Sixteen elastic blocks sit evenly round a coupling and try to fly out at speed. This part keeps them in. At 2,000 rpm each pushes outward with 2.3 kN, at radius 250 mm.

Measure along the shaft from the blocks' centre plane. The part rides on a machined rim 499.8 mm in diameter. A shoulder of 506 mm diameter stops it at +18 mm, and three removable screw heads, reaching out to radius 259.5, stop it at -18.6 mm. The other half's claws run beneath it at radius 248 and may wander 1 mm sideways; they must never touch it.

To change the blocks, a fitter takes out the screws and slides the part back along the rim by hand. The guard allows 600 mm across. It works in dust and oil mist. Make 150 a year.

A plain closed hoop does the job with no joints to fail. Its bore is 500 mm, 0.2 mm over the rim, so it slides by hand and still clears the other half's claws by 0.9 mm when they wander. At 36 mm wide it has 0.6 mm of end play between shoulder and screw heads.

I make it 15 mm thick, 530 mm outside. At 2,000 rpm its own mass gives 23 MPa of hoop stress, the blocks add 11, and bending between them about 14. The total of 48 MPa is easy for S355. It weighs 7 kg, which one fitter can handle, and stands 5.5 mm proud of the screw heads.

I turn it from a seamless rolled ring. Cut from plate it would need a 79 kg square. All edges have 1 mm chamfers, which leave 2 mm of the shoulder's step in contact. The outside is painted; the bore is masked to keep the sliding fit, and oiled.

The model, in OpenSCAD:

```openscad
// Retaining ring.

$fn = 360;

EDGE = 1;
RING_D = 500;
BAND_D = 530;
BAND_W = 36;

module band_section() {
    thickness = (BAND_D - RING_D) / 2;
    translate([(RING_D + BAND_D) / 4, 0])
        hull() {
            square([thickness, BAND_W - 2 * EDGE], center = true);
            square([thickness - 2 * EDGE, BAND_W], center = true);
        }
}

module band() {
    rotate_extrude()
        band_section();
}

band();
```
